Two upright steel tubes, 25.2 mm across their coating and 424 mm apart between axes, end at the same height and carry the back panel of a folding chair. Each has a 4.1 mm hole in its rear wall, 36 mm below the end, for a 4 mm blind rivet. The sitter leans back with 400 N, at worst on the top edge. The chair, about 5 kg, is also carried by this panel, so it needs room for a hand, at least 110 x 28 mm. When folded, the seat's edge comes up to 196 mm below the tube ends. The panel may be at most 480 mm wide. It is for outdoor use, and 200,000 are made yearly.

Leaning load should pass into the tubes over a broad surface, not through rivets in plastic. So the panel slides over them: each side has a sleeve with a 25.3 mm socket, 98 mm deep, ending in a cone that seats the tube. With 200 N a side on the top edge, 243 mm up, the tube's end is pressed with about 200 x 243 / 98 = 500 N, on a half-round cradle. The rivets, in 5 mm holes, only stop the panel lifting off.

HDPE, blow moulded with a 2.2 mm wall, gives a light closed box, and two blow pins form the sockets to size in the same shot. The front is pinched in round each socket so that plastic wraps the tube.

The front face is hollowed to 65 mm behind the tubes' axes for the sitter's back, which makes the panel deep when folded. The hand slot is 126 x 32 mm with 6 mm rounded edges, set high so that the chair hangs upright, in a recess that clears the knuckles.

The model, in FreeCAD:

```python
"""Backrest, about the middle of its lower edge, level with the tubes' axes. Its rear faces -y, and the tubes end at z = 98."""

import math
import FreeCAD as App
import Part
from FreeCAD import Vector

LEG_D = 25
LEG_X = 212  # middle of the chair to the axis of a leg
UPRIGHT_Z, UPRIGHT_L = 137, 866  # the tube's lower end, from the same level as BACK_Z, and its length
WALL = 2.2
BACK_Z, BACK_H = 905, 243
SLEEVE = 14.8  # axis of the upright to the outside of its sleeve
CROWN_R, SHOULDER_R, HEM_R = 600, 130, 4.5
FRONT_BOW = 65
FRONT_R = (LEG_X**2 + FRONT_BOW**2 - SLEEVE**2) / (2 * (FRONT_BOW + SLEEVE))  # touches both sleeves
REAR_BOW, REAR_R, REAR_TILT = 102, 340, 1.5
STEP_X, STEP_DRAFT, STEP_R, STEP_ROOT_R = 203, 8, 7, 2
FLAT_H, FLAT_END = 100, (-44, 172)  # the flat behind each sleeve, and where it runs out
SLOT_L, SLOT_W, SLOT_Z, SLOT_R = 126, 32, 190, 6
EYE_X, EYE_R, WAIST_R, WAIST_ANGLE, FLARE_R, FLARE_ANGLE = 61, 34, 70, 34, 150, 46  # outline of the recess
RECESS_Z, RECESS_TILT, RECESS_REACH, RECESS_DRAFT, RECESS_R = 66, 4.5, 29, 45, 6  # its lip is a crease
LABEL_W, LABEL_H, LABEL_Z, LABEL_DEPTH, LABEL_R = 98, 44, 121, 1.5, 6
SOCKET_D, SOCKET_LEAD, SOCKET_SPARE = 25.3, 0.4, 0.3  # moulded on the two blow pins, which squeeze the sleeves to size
PINCH_X, PINCH_Y, PINCH_H = 193.5, -4, 110  # the front skin is pinched round each socket and over its end
PINCH_DRAFT, PINCH_R, PINCH_LIP = 40, 3, 6
POP_Z = 62
POP_CLEAR = 5
SOCKET_DEPTH = UPRIGHT_Z + UPRIGHT_L - BACK_Z

X_AXIS, Y_AXIS, Z_AXIS = Vector(1, 0, 0), Vector(0, 1, 0), Vector(0, 0, 1)


def middle(edge):
    return edge.valueAt(edge.getParameterByLength(edge.Length / 2))


def sharp(part):
    """The edges at which two faces meet at an angle."""

    def angle(edge):
        point = middle(edge)
        normals = [
            face.normalAt(*face.Surface.parameter(point))
            for face in part.ancestorsOfType(edge, Part.Face)
        ]
        return math.degrees(normals[0].getAngle(normals[-1]))

    return [e for e in part.Edges if not e.Degenerated and angle(e) > 5]


def sharp_above_hem(part):
    return [e for e in sharp(part) if e.CenterOfMass.z > 2 * HEM_R]


def floor_edges(part):
    """The edges of the part's cylindrical faces."""
    return [e for f in part.Faces if isinstance(f.Surface, Part.Cylinder) for e in f.Edges]


def tangent_arc(start, tangent, end):
    """The arc that leaves start along the unit vector tangent and runs to end."""
    chord = end - start
    cosine = tangent.dot(chord) / chord.Length
    bulge = (tangent * chord.Length - chord * cosine) * (0.5 / (1 + cosine))
    return Part.Arc(start, (start + end) * 0.5 + bulge, end)


def both_sides(solid):
    return Part.makeCompound([solid, solid.mirror(Vector(0, 0, 0), X_AXIS)])


def tall_cylinder(radius, place):
    cylinder = Part.makeCylinder(radius, 4 * BACK_H, Vector(0, 0, -2 * BACK_H))
    cylinder.Placement = place
    return cylinder


def rear_bow(depth, tilt=0):
    """The cylinder of the backrest's rear face, set in by depth and tilted about the foot of the recess."""
    place = (
        App.Placement(Vector(0, -REAR_BOW, 0), App.Rotation(X_AXIS, -REAR_TILT))
        * App.Placement(Vector(0, 0, RECESS_Z), App.Rotation(X_AXIS, -tilt))
        * App.Placement(Vector(0, REAR_R, 0), App.Rotation(Z_AXIS, 90))
    )
    return tall_cylinder(REAR_R - depth, place)


def sleeve_flats(skin):
    step = Part.makeBox(BACK_H, 4 * BACK_H, 4 * BACK_H, Vector(0, -2 * BACK_H, -2 * BACK_H))
    step.Placement = App.Placement(Vector(STEP_X - skin, -SLEEVE, 0), App.Rotation(Z_AXIS, -STEP_DRAFT))

    foot = Vector(0, skin - SLEEVE, -10)
    bend = Vector(0, skin - SLEEVE, FLAT_H)
    end = Vector(0, FLAT_END[0] + skin, FLAT_END[1])
    rear_top = Vector(0, -REAR_BOW, FLAT_END[1])
    rear_foot = Vector(0, -REAR_BOW, -10)
    outline = [
        Part.LineSegment(foot, bend),
        tangent_arc(bend, Z_AXIS, end),
        Part.LineSegment(end, rear_top),
        Part.LineSegment(rear_top, rear_foot),
        Part.LineSegment(rear_foot, foot),
    ]
    wire = Part.Wire([curve.toShape() for curve in outline])
    notch = Part.Face(wire).extrude(Vector(LEG_X + LEG_D, 0, 0)).common(step)

    side = min(notch.Faces, key=lambda f: f.CenterOfMass.x)
    root = [e for e in side.Edges if e.CenterOfMass.y > FLAT_END[0]]
    return both_sides(notch.makeFillet(STEP_ROOT_R + skin, root))


def pinch_outline(y, radius):
    """A rectangle with rounded corners, whose centres stay in place as the radius grows."""
    x = PINCH_X - SLEEVE
    w, h = SLEEVE - 2 * PINCH_R, PINCH_H - 2 * PINCH_R
    arcs = []
    for i, (cx, cz) in enumerate([(x + w, h), (x - w, h), (x - w, -h), (x + w, -h)]):
        angles = [math.radians(90 * i + a) for a in (0, 45, 90)]
        arcs.append(Part.Arc(*[Vector(cx + radius * math.cos(a), y, cz + radius * math.sin(a)) for a in angles]))
    edges = []
    for arc, following in zip(arcs, arcs[1:] + arcs[:1]):
        edges += [arc.toShape(), Part.LineSegment(arc.EndPoint, following.StartPoint).toShape()]
    return Part.Wire(edges)


def socket_pinches(skin):
    """The two dents in the front in which the sleeves stand."""
    grow = skin * math.tan(math.radians(45 - PINCH_DRAFT / 2))
    spread = 2 * SLEEVE * math.tan(math.radians(PINCH_DRAFT))
    foot = pinch_outline(PINCH_Y - skin, 2 * PINCH_R + grow)
    lip = pinch_outline(PINCH_Y - skin + 2 * SLEEVE, 2 * PINCH_R + grow + spread)
    pinch = Part.makeLoft([foot, lip], True, True)
    floor = min(pinch.Faces, key=lambda f: f.CenterOfMass.y)
    return both_sides(pinch.makeFillet(PINCH_R + skin, floor.Edges))


def sleeves(skin):
    """Each is a neck of the moulding, and ends in a cone that seats the upright. Their inside is the shape of the blow pins."""
    radius = SOCKET_D / 2 if skin else SLEEVE
    top = SOCKET_DEPTH + SOCKET_SPARE + (radius - LEG_D / 2) * math.tan(math.pi / 8)
    if skin:
        mouth = [Vector(radius + SOCKET_LEAD, 0, 0), Vector(radius, 0, 2 * SOCKET_LEAD)]
    else:
        mouth = [Vector(radius, 0, 0)]
    axis_foot = Vector(0, 0, 0)
    profile = [axis_foot] + mouth + [Vector(radius, 0, top), Vector(0, 0, top + radius), axis_foot]
    sleeve = Part.Face(Part.makePolygon(profile)).revolve(Vector(0, 0, 0), Z_AXIS, 360)
    sleeve = sleeve.translated(Vector(LEG_X, 0, 0))
    return Part.makeCompound([sleeve, sleeve.rotated(Vector(0, 0, 0), Z_AXIS, 180)])


def recess_outline(skin, depth):
    """Eye, waist and flare, down the right side and up the left; it narrows with depth."""
    draft, waist_angle = math.radians(RECESS_DRAFT), math.radians(WAIST_ANGLE)
    grow = skin / math.cos(draft) - depth * math.tan(draft)
    waist_x = EYE_X + (EYE_R + WAIST_R) * math.cos(waist_angle)
    waist_z = SLOT_Z - (EYE_R + WAIST_R) * math.sin(waist_angle)
    flare_x = waist_x + FLARE_R - WAIST_R
    arcs = [
        (EYE_X, SLOT_Z, EYE_R + grow, 90, -WAIST_ANGLE),
        (waist_x, waist_z, WAIST_R - grow, 180 - WAIST_ANGLE, 180),
        (flare_x, waist_z, FLARE_R - grow, 180, 180 + FLARE_ANGLE),
    ]
    y = depth - REAR_BOW
    right = [
        Vector(x + r * math.cos(math.radians(a)), y, z + r * math.sin(math.radians(a)))
        for x, z, r, start, end in arcs
        for a in (start, (start + end) / 2, end)
    ]
    left = [Vector(-p.x, y, p.z) for p in reversed(right)]

    outline = [Part.LineSegment(left[-1], right[0])]
    outline += [Part.Arc(*right[i : i + 3]) for i in (0, 3, 6)]
    # square to the ends of the flare, and clear of the backrest
    foot = Vector(0, y, waist_z - flare_x * math.tan(math.radians(FLARE_ANGLE)))
    outline += [Part.LineSegment(right[-1], foot), Part.LineSegment(foot, left[0])]
    outline += [Part.Arc(*left[i : i + 3]) for i in (0, 3, 6)]
    return Part.Wire([curve.toShape() for curve in outline])


def grip_recess(skin):
    """Waisted, deepest round the slot, fading out downward."""
    block = Part.makeLoft([recess_outline(skin, 0), recess_outline(skin, RECESS_REACH)], True, True)
    recess = block.cut(rear_bow(skin, RECESS_TILT))
    edges = [e for e in floor_edges(recess) if e.CenterOfMass.z > RECESS_Z]
    return recess.makeFillet(RECESS_R + skin, edges)


def label_field(skin):
    width, height = LABEL_W + 2 * skin, LABEL_H + 2 * skin
    block = Part.makeBox(width, RECESS_REACH, height, Vector(-width / 2, -REAR_BOW, LABEL_Z - height / 2))
    field = block.cut(rear_bow(skin + LABEL_DEPTH, RECESS_TILT))
    return field.makeFillet(LABEL_R + skin, floor_edges(field))


def grip_slot(skin):
    x, r = (SLOT_L - SLOT_W) / 2, SLOT_W / 2 + skin
    top_left, top_right = Vector(-x, 0, SLOT_Z + r), Vector(x, 0, SLOT_Z + r)
    low_left, low_right = Vector(-x, 0, SLOT_Z - r), Vector(x, 0, SLOT_Z - r)
    outline = [
        Part.LineSegment(top_left, top_right),
        Part.Arc(top_right, Vector(x + r, 0, SLOT_Z), low_right),
        Part.LineSegment(low_right, low_left),
        Part.Arc(low_left, Vector(-x - r, 0, SLOT_Z), top_left),
    ]
    wire = Part.Wire([curve.toShape() for curve in outline])
    return Part.Face(wire).extrude(Vector(0, -REAR_BOW, 0))


def on_slot(edge, skin):
    p = middle(edge)
    return math.hypot(max(abs(p.x) - (SLOT_L - SLOT_W) / 2, 0), p.z - SLOT_Z) < SLOT_W / 2 + skin + 0.1


def backrest_form(skin=0):
    """The backrest's outer form, or with skin = WALL the room inside it."""
    # the shoulders are tangent to the sides and to the crown
    side_x = LEG_X + SLEEVE - skin
    crown_z = BACK_H - CROWN_R
    shoulder_x = LEG_X + SLEEVE - SHOULDER_R
    shoulder_rise = math.sqrt((CROWN_R - SHOULDER_R) ** 2 - shoulder_x**2)
    shoulder_z = crown_z + shoulder_rise
    scale = (CROWN_R - skin) / (CROWN_R - SHOULDER_R)
    end_x, end_z = shoulder_x * scale, crown_z + shoulder_rise * scale

    y = 2 * REAR_BOW
    foot_left, foot_right = Vector(-side_x, y, skin), Vector(side_x, y, skin)
    side_left, side_right = Vector(-side_x, y, shoulder_z), Vector(side_x, y, shoulder_z)
    end_left, end_right = Vector(-end_x, y, end_z), Vector(end_x, y, end_z)
    outline = [
        Part.LineSegment(foot_left, foot_right),
        Part.LineSegment(foot_right, side_right),
        tangent_arc(side_right, Z_AXIS, end_right),
        Part.Arc(end_right, Vector(0, y, BACK_H - skin), end_left),
        tangent_arc(side_left, Z_AXIS, end_left),
        Part.LineSegment(side_left, foot_left),
    ]
    wire = Part.Wire([curve.toShape() for curve in outline])
    front = App.Placement(Vector(0, FRONT_R - FRONT_BOW, 0), App.Rotation(Z_AXIS, 90))
    form = Part.Face(wire).extrude(Vector(0, -4 * REAR_BOW, 0))
    form = form.common(rear_bow(skin)).cut(tall_cylinder(FRONT_R + skin, front))

    form = form.makeFillet(SLEEVE - skin, sharp_above_hem(form))
    form = form.cut(sleeve_flats(skin))
    form = form.makeFillet(STEP_R - skin, sharp_above_hem(form))
    form = form.cut(socket_pinches(skin))
    form = form.makeFillet(PINCH_LIP - skin, sharp_above_hem(form))
    form = form.makeFillet(HEM_R - skin, sharp(form))
    form = form.fuse(sleeves(skin)).cut(grip_recess(skin))
    form = form.cut(grip_slot(skin))
    form = form.makeFillet(SLOT_R - skin, [e for e in sharp(form) if on_slot(e, skin)])
    return form.cut(label_field(skin))


pop_holes = Part.makeCompound(
    [Part.makeCylinder(POP_CLEAR / 2, LEG_D, Vector(x, 0, POP_Z), -Y_AXIS) for x in (-LEG_X, LEG_X)]
)

result = backrest_form().cut(backrest_form(WALL)).cut(pop_holes).removeSplitter()
Part.show(result)
```
